Fixed foot of a 250 kg floor-standing robot arm, 2,000 a year. Datum: floor, on vertical axis 1; x forward, y left, mm.
- Floor: M16 bolts (±145, ±145); 8 mm pins (±65, ±161).
- Reducer: 200 mm disc seated at z 147; twelve M10 from below on a 150 circle, ±9° and ±27° about 0°, 120°, 240°. Tilt 3,920 N m. Old grease leaves it at (52, 62).
- Cable pipe: 62 mm press seat on the axis, flange against z 124.
- Turret's stop: 29 mm buffer, radius 164, z 167 to 187, 17.9 kN, ±170°.
- Turning above the foot: reducer's ring, 250 mm across from z 152 and 272 mm from z 186; turret from z 205.
- Connector plate at x −247: M5 at y ±104, z 28/100/172; y ±40, z 192.
- Hatch at y 146: M5 at x −52/32, z 60.
- Cable bracket at z 14: M6 (−206, ±36).
- Earth screw: M6 at x −226, y 115, z 48.
- Four crane eyebolts.
- Footprint 550 x 400.

The foot has to be stiff and hollow, hold a cable way and stop the turret. Its weight loads no drive, so grey iron suits. I sand-cast it upright round a main core, with a tunnel leading back to the connector box. A second core, set in front of the foot, forms the underside of the stop lug's beak, which juts 26 mm forward and would lock the pattern in the sand.

The foot is 22 mm thick and the pedestal narrows upward. Its deck leaves 20 mm under each M10 head, so the reducer is bolted from inside. A drilled way takes old grease from the reducer to a plug on the left.

The stop lug stands on a front buttress, 26 mm wide and 55 long. If the buffer bore only on its top edge, 20 mm above the root, 17.9 kN would give 17,900 x 20/(55 x 26²/6) = 58 MPa before the notch effect of the 3 mm root fillet. With flanks at y ±13, the buffer touches at 170.3°.

Four M12 threads take the eyebolts. Faces that seat something are milled from four sides, the large ones with at least 3 mm of stock and the spot faces for bolts and eyebolts with 2. Only the cable bracket lies on a cast face, the tunnel's floor.

The model, in FreeCAD:

```python
"""Base."""

import math
import FreeCAD as App
import Part
from FreeCAD import Vector

STOCK = 3  # on cast faces that are machined
LEAD_IN = 0.5
MILLED_PLAY = 0.02  # a seat over 100 is beyond the boring head, so it is finish-milled to the middle of H7 and gauged
DRAFT = math.tan(math.radians(1.5))  # of a pattern
PITCH = {3: 0.5, 4: 0.7, 5: 0.8, 6: 1, 8: 1.25, 10: 1.5, 12: 1.75}
TAP_DRILL = {3: 2.5, 4: 3.3, 5: 4.2, 6: 5, 8: 6.8, 10: 8.5, 12: 10.2}
CLEAR = {3: 3.4, 4: 4.5, 5: 5.5, 6: 6.6, 8: 9, 10: 11, 12: 13.5, 16: 18}
COUNTERBORE = {3: 6.5, 4: 8, 5: 10, 6: 11, 8: 14.5, 10: 17.5}
CENTRE = ((0, 0),)


def placed(origin, x_dir, z_dir):
    x_dir, z_dir = Vector(*x_dir), Vector(*z_dir)
    return App.Placement(Vector(*origin), App.Rotation(x_dir, z_dir.cross(x_dir), z_dir, "ZXY"))


def top(z, x=0, y=0):
    """Looks up; sketched in (x, y)."""
    return placed((x, y, z), (1, 0, 0), (0, 0, 1))


def under(z, x=0, y=0):
    """Looks down; sketched in (x, -y)."""
    return placed((x, y, z), (1, 0, 0), (0, 0, -1))


def left(y, x=0, z=0):
    """Looks toward +y; sketched in (x, -z)."""
    return placed((x, y, z), (1, 0, 0), (0, 1, 0))


def front(x, y=0, z=0):
    """Looks toward +x; sketched in (y, z)."""
    return placed((x, y, z), (0, 1, 0), (1, 0, 0))


def back(x, y=0, z=0):
    """Looks toward -x; sketched in (y, -z)."""
    return placed((x, y, z), (0, 1, 0), (-1, 0, 0))


def flipped(points):
    """The same points, as the opposite plane sketches them."""
    return [(p[0], -p[1], *p[2:]) for p in reversed(points)]


def polar(radius, angle, about=(0, 0)):
    return about[0] + radius * math.cos(math.radians(angle)), about[1] + radius * math.sin(math.radians(angle))


def shifted(points, by):
    return [(x + by[0], y + by[1]) for x, y in points]


def grid(xs, ys):
    return [(x, y) for x in xs for y in ys]


def spans(circles):
    """The straight runs of a belt laid anticlockwise round circles (x, y, r); r < 0 is a hollow."""
    runs = []
    for (x0, y0, r0), (x1, y1, r1) in zip(circles, [*circles[1:], circles[0]]):
        out = math.degrees(math.atan2(y1 - y0, x1 - x0) - math.acos((r0 - r1) / math.hypot(x1 - x0, y1 - y0)))
        runs.append((polar(r0, out, (x0, y0)), polar(r1, out, (x1, y1))))
    return runs


def belt(plane, circles, inset=0):
    """The wire of that belt, on a plane."""
    circles = [(x, y, r - inset) for x, y, r in circles]
    runs = [[plane.multVec(Vector(x, y, 0)) for x, y in run] for run in spans(circles)]
    edges = []
    for (a, b), (c, d), (x, y, r) in zip(runs, [*runs[1:], runs[0]], [*circles[1:], circles[0]]):
        outward = ((b - a).normalize() - (d - c).normalize()).normalize()
        middle = plane.multVec(Vector(x, y, 0)) + outward * abs(r)
        edges += [Part.LineSegment(a, b).toShape(), Part.Arc(b, middle, c).toShape()]
    return Part.Wire(edges)


def rounded(corners):
    """The belt circles of an anticlockwise polygon with corners (x, y, radius)."""
    circles = []
    for k, (x, y, r) in enumerate(corners):
        corner = Vector(x, y, 0)
        a, b = ((Vector(*corners[i % len(corners)][:2], 0) - corner).normalize() for i in (k - 1, k + 1))
        turn = b.cross(a).z
        centre = corner + (a + b) * (r / abs(turn))
        circles.append((centre.x, centre.y, math.copysign(r, turn)))
    return circles


def oblong(x0, x1, y0, y1, r):
    return rounded([(x0, y0, r), (x1, y0, r), (x1, y1, r), (x0, y1, r)])


def lofted(sections, ruled=False):
    return Part.makeLoft(sections, True, ruled)


def drafted(plane, circles, *heights):
    """A prism through those heights that is widest on the plane."""
    return lofted([belt(plane * top(h), circles, abs(h) * DRAFT) for h in heights], ruled=True)


def prism(plane, circles, height):
    return Part.Face(belt(plane, circles)).extrude(plane.Rotation.multVec(Vector(0, 0, height)))


def turned(profile, at, start):
    """Bodies of revolution about z, from (diameter, depth) corners."""
    points = [Vector(0, d / 2, start - depth) for d, depth in [(0, 0), *profile, (0, 0)]]
    body = Part.Face(Part.makePolygon(points)).revolve(Vector(0, 0, 0), Vector(0, 0, 1), 360)
    return [body.translated(Vector(x, y, 0)) for x, y in at]


def drill_end(d, depth):
    """The corners at the bottom of a drilled hole."""
    return [(d, depth), (0, depth + d / 2 * math.tan(math.radians(20)))]


def pocket(circles, depth, start=0, blend=0):
    """blend: radius between floor and wall."""
    end = start - depth
    room = prism(top(end), circles, depth)
    if blend:
        room = room.makeFillet(blend, [e for e in room.Edges if e.CenterOfMass.z < end + 0.01])
    return [room]


def faced(circles, stock=STOCK + 3):
    return pocket(circles, stock, stock)


def zero_mark(inner, outer, start=0):
    """A radial notch, 2 wide and deep. Each axis has a pair that takes one blade at its zero; that fixes the motor's turn, and the encoder the rest"""
    return pocket([(r, 0, 1) for r in (inner, outer)], 2, start)


def recess(d, depth, at=CENTRE, start=0):
    return turned([(d, 0), (d, depth), (0, depth)], at, start)


def seat(d, depth, at=CENTRE, start=0):
    """A locating bore with a lead-in."""
    d += MILLED_PLAY * (d > 100)
    return turned([(d + 2 * LEAD_IN, 0), (d, LEAD_IN), (d, depth), (0, depth)], at, start)


def drilled(d, depth, at=CENTRE, start=0):
    return turned([(d, 0), *drill_end(d, depth)], at, start)


def sunk(d, depth, at=CENTRE, start=0):
    """A counterbore or spot face."""
    return recess(d, depth, at, start)


def reamed(d, depth, at=CENTRE, start=0):
    return turned([(d, 0), (d, depth), (d - 0.2, depth), *drill_end(d - 0.2, depth + 1.5)], at, start)


def tapped(m, depth, at=CENTRE, start=0):
    d = TAP_DRILL[m]
    return turned([(m, 0), (m, depth), (d, depth), *drill_end(d, depth + 3 * PITCH[m])], at, start)


def port(m, depth, at=CENTRE, start=0):
    """A hole of that depth, tapped at its mouth."""
    d = TAP_DRILL[m]
    return turned([(m, 0), (m, 1.5 * m), (d, 1.5 * m), *drill_end(d, depth)], at, start)


J1_CARRIER, J1_CARRIER_CIRCLE = 200, 150
DRAIN_AT = (52, 62)

FOOT, FOOT_HEIGHT, FOOT_PITCH = 343, 22, 290
BASE_TOP, BASE_CEILING, BASE_BACK, BASE_SIDE, BOX_HALF, BOX_TOP = 150, 124, -247, 146, 113, 200
CARRIER_Z = BASE_TOP - 3
J1_CARRIER_HOLES = [polar(-J1_CARRIER_CIRCLE / 2, post + step) for post in (60, 180, 300) for step in (-27, -9, 9, 27)]
J1_LUG_X, J1_LUG_HALF, J1_LUG_ROOT, J1_LUG_TOP = (135, 190), 13, 164, 184  # the buffer meets the middle of a milled flank, above its fillet
J1_OUTLET = left(123, DRAIN_AT[0], 132)
FRONT_EYES, REAR_EYES, TUNNEL_TOP = grid((156,), (-104, 104)), grid((-160,), (-84, 84)), 146  # M12 for ISO 3266 eyebolts, which come out once the robot stands
FRAME_EARTH_AT, FRAME_EARTH_Y = (-226, 48), 115
FOOT_HOLES = grid(*[(-FOOT_PITCH / 2, FOOT_PITCH / 2)] * 2)  # for M16 floor bolts
FOOT_PINS = grid((-65, 65), (-161, 161))  # for locating pins
TUNNEL_FLOOR = 14
SLIDE_HOLES = grid((-206,), (-36, 36))
PANEL_HOLES = grid((-104, 104), (28, 100, 172)) + grid((-40, 40), (192,))
HATCH_X, HATCH_Z = -10, 60
HATCH_HOLES = grid((-42, 42), (0,))


def base_body():
    half = FOOT / 2
    edge = [(-half, -half, 24), (-108, -half, 8), (-100, 12 - half, 6), (-84, 12 - half, 4), (-78, -half, 4), (-52, -half, 4), (-46, 12 - half, 4)]
    edge += [(-x, y, r) for x, y, r in reversed(edge)]
    rows = ((20, 168, 34), (128, 165, 29), (J1_LUG_ROOT - 6, J1_LUG_X[1] + 1, 26), (J1_LUG_TOP, J1_LUG_X[1], 19))  # z, front, half width
    body = drafted(top(-STOCK), rounded(edge + flipped(edge)), 0, FOOT_HEIGHT + STOCK)
    for shape in (
        # pedestal
        lofted([belt(top(z), oblong(-w, w, -w, w, r)) for z, w, r in ((20, 146, 84), (28, 140, 80), (118, 130, 76), (BASE_TOP + STOCK, 129, 76))], ruled=True),
        # gussets toward the rear feet
        lofted([belt(top(20), oblong(-130, -70, -147, 147, 12)), belt(top(140), oblong(-100, -74, -132, 132, 10))]),
        # front buttress, and on it the J1 stop lug with its beak
        lofted([belt(top(20), oblong(100, 160, -62, 62, 14)), belt(top(142), oblong(100, 142, -48, 48, 12))]),
        lofted([belt(top(z), oblong(122 + z * DRAFT, x, -w, w, 8)) for z, x, w in rows], ruled=True),
        # cable tunnel and connector box
        drafted(top(-STOCK), oblong(-220, -90, -108, 108, 10), 0, TUNNEL_TOP + STOCK),
        lofted([belt(top(140), oblong(-230, -182, -102, 102, 6)), belt(top(184), oblong(-230, -202, -98, 98, 6))]),
        drafted(top(-STOCK), oblong(BASE_BACK - 50, -200, -BOX_HALF - 5, BOX_HALF + 5, 8), 0, BOX_TOP + STOCK),
        # pad of the hatch
        drafted(top(20), oblong(HATCH_X - 58, HATCH_X + 58, 110, BASE_SIDE + 5, 6), 0, 80),
    ):
        body = body.fuse(shape).removeSplitter()
    return body


def base_core():
    core = lofted([belt(top(z), oblong(-w, w, -w, w, 66)) for z, w in ((-40, 126), (-STOCK, 128), (BASE_CEILING - 8, 117), (BASE_CEILING - STOCK, 112))], ruled=True)
    for shape in (
        prism(front(-270), oblong(-92, 92, TUNNEL_FLOOR, 132, 12), 190),
        prism(front(-270), rounded([(-96, 13, 12), (96, 13, 12), (92, 183, 12), (-92, 183, 12)]), 52),
        # the core's print behind the connector box
        Part.makeBox(50, 300, 230, Vector(BASE_BACK - STOCK - 50, -150, -15)),
        prism(left(100, HATCH_X, HATCH_Z), oblong(-30, 30, -22, 22, 10), BASE_SIDE - 98),
    ):
        core = core.fuse(shape).removeSplitter()
    # leaves the bosses of the rear eyebolts
    for x, y in REAR_EYES:
        core = core.cut(drafted(top(140), [(x, y, 16), (x, 1.2 * y, 16)], -26, 0))
    return core.removeSplitter()


BASE_CUTS = {
    "underside": (under(0), [
        faced(oblong(-290, 205, -205, 205, 30)),
        drilled(CLEAR[16], FOOT_HEIGHT + 1, FOOT_HOLES),
        reamed(8, FOOT_HEIGHT + 1, FOOT_PINS),
        tapped(12, FOOT_HEIGHT + 4, FRONT_EYES),
        tapped(6, TUNNEL_FLOOR + 2, SLIDE_HOLES),
        recess(76, 6, start=6 - BASE_CEILING),
        sunk(COUNTERBORE[10], 9, J1_CARRIER_HOLES, 6 - BASE_CEILING)]),
    "top": (top(BASE_TOP), [
        pocket(oblong(104, 132, -44, 44, 11), 29, 35),
        pocket(oblong(104, J1_LUG_X[0], -44, 44, 11), 35, 35, 3),
        *(pocket(oblong(J1_LUG_X[0] - 16, J1_LUG_X[1] + 16, y, y + 24, 11), J1_LUG_TOP + 1 - J1_LUG_ROOT, J1_LUG_TOP + 1 - BASE_TOP, 3) for y in (J1_LUG_HALF, -J1_LUG_HALF - 24)),
        zero_mark(J1_LUG_X[0] + 1, J1_LUG_X[0] + 15, start=J1_LUG_TOP - BASE_TOP),
        pocket(oblong(-132, 132, -132, 132, 70), 6, 6),
        seat(J1_CARRIER, BASE_TOP - CARRIER_Z),
        seat(62, 24, start=CARRIER_Z - BASE_TOP),
        drilled(CLEAR[10], 21, J1_CARRIER_HOLES, CARRIER_Z - BASE_TOP),
        drilled(6, CARRIER_Z - J1_OUTLET.Base.z, [DRAIN_AT], CARRIER_Z - BASE_TOP),
        sunk(32, 4, FOOT_HOLES + FRONT_EYES, FOOT_HEIGHT + 2 - BASE_TOP),
        sunk(32, 4, REAR_EYES, TUNNEL_TOP + 2 - BASE_TOP),
        tapped(12, 22, REAR_EYES, TUNNEL_TOP - 2 - BASE_TOP)]),
    "back": (back(BASE_BACK), [faced(oblong(-150, 150, -232, 32, 30), stock=10), tapped(5, 11, flipped(PANEL_HOLES))]),
    "left": (left(BASE_SIDE), [
        pocket(oblong(HATCH_X - 60, HATCH_X + 72, -52 - HATCH_Z, -FOOT_HEIGHT - 2, 11), 7, 7),
        tapped(5, 11, shifted(HATCH_HOLES, (HATCH_X, -HATCH_Z))),
        sunk(16, 9, [(DRAIN_AT[0], -J1_OUTLET.Base.z)], J1_OUTLET.Base.y + 9 - BASE_SIDE),
        sunk(18, 4, flipped([FRAME_EARTH_AT]), FRAME_EARTH_Y + 4 - BASE_SIDE),
        tapped(6, 12, flipped([FRAME_EARTH_AT]), FRAME_EARTH_Y - BASE_SIDE)]),
    "J1 outlet": (J1_OUTLET, [port(8, J1_OUTLET.Base.y - DRAIN_AT[1] + 4)]),
}

piece = base_body().cut(base_core()).removeSplitter()
for plane, cuts in BASE_CUTS.values():
    piece = piece.cut([tool.transformed(plane.toMatrix()) for cut in cuts for tool in cut])

result = piece.removeSplitter()
Part.show(result)
```
